A greased ring gear turns the head of a pipe saw. Electrical slip rings run close outside it, and grease must not reach them. Sizes are from the gear's axis, which is level, and from the fixed steel plate behind the gear.

- Gear: tooth tips at a radius of 252.5 mm.
- Turning disc: its back is 56 mm from the plate. A 12 × 12 mm felt strip, glued round this part, must press 1 mm against it.
- Pinion: 95 mm across its tips, centred at a radius of 290 mm, to one side and level with the gear's axis. A separate cap covers it, bedded in sealant where it meets this part; the cap spans 30° and its inner face has a radius of 265 mm.
- Drain: a 20 mm hole in the plate, 253 mm below the axis.
- Outside: a sensor's nut reaches in to a radius of 286 mm.
- No load but the felt's pressure. 60 are built a year.

Grease thrown off the teeth needs a wall to run down. A hoop of 1.5 mm DC01 does this: a strip about 1545 mm long, rolled to 530 mm outside and welded to the plate. Rolling needs no special tool for 60 pieces.

Its inner face lies 11 mm outside the tooth tips. At the bottom it stands 0.5 mm beyond the drain's edge, so grease that runs down the hoop arrives at the hole.

A closed hoop would run through the pinion. I leave 25° open there, which keeps the ends about 18 mm from the pinion's teeth. The cap spans 30° and so laps each end by 2.5°, or 11.6 mm.

The hoop is 53 mm high, 3 mm short of the turning disc. The felt has to reach 57 mm to be pressed by 1 mm, so 8 of its 12 mm are backed by the hoop and only 4 mm stand free.

The model, in FreeCAD:

```python
"""Gear guard.

The gear's axis is z, and the plate's face is z = 0. The opening lies from 155 to 180 degrees,
counted from +x toward +y; the hoop is turned to bring the opening's middle to the pinion before it is welded.
"""

import FreeCAD as App
import Part
from FreeCAD import Vector

CHAMBER_T = 1.5
GEAR_BAND_D = 530
GEAR_BAND_H = 53
GEAR_BAND_ANGLE = 335


def rolled_band(d, z0, z1, angle=360):
    """A hoop of sheet; it starts at -x."""
    r = d / 2
    points = [(-r, z0), (CHAMBER_T - r, z0), (CHAMBER_T - r, z1), (-r, z1), (-r, z0)]
    profile = Part.Face(Part.makePolygon([Vector(x, 0, z) for x, z in points]))
    return profile.revolve(Vector(0, 0, 0), Vector(0, 0, 1), angle)


# it keeps the teeth's grease from the slip rings, and ends at the pinion's cap
guard = rolled_band(GEAR_BAND_D, 0, GEAR_BAND_H, GEAR_BAND_ANGLE)

result = guard
Part.show(result)
```
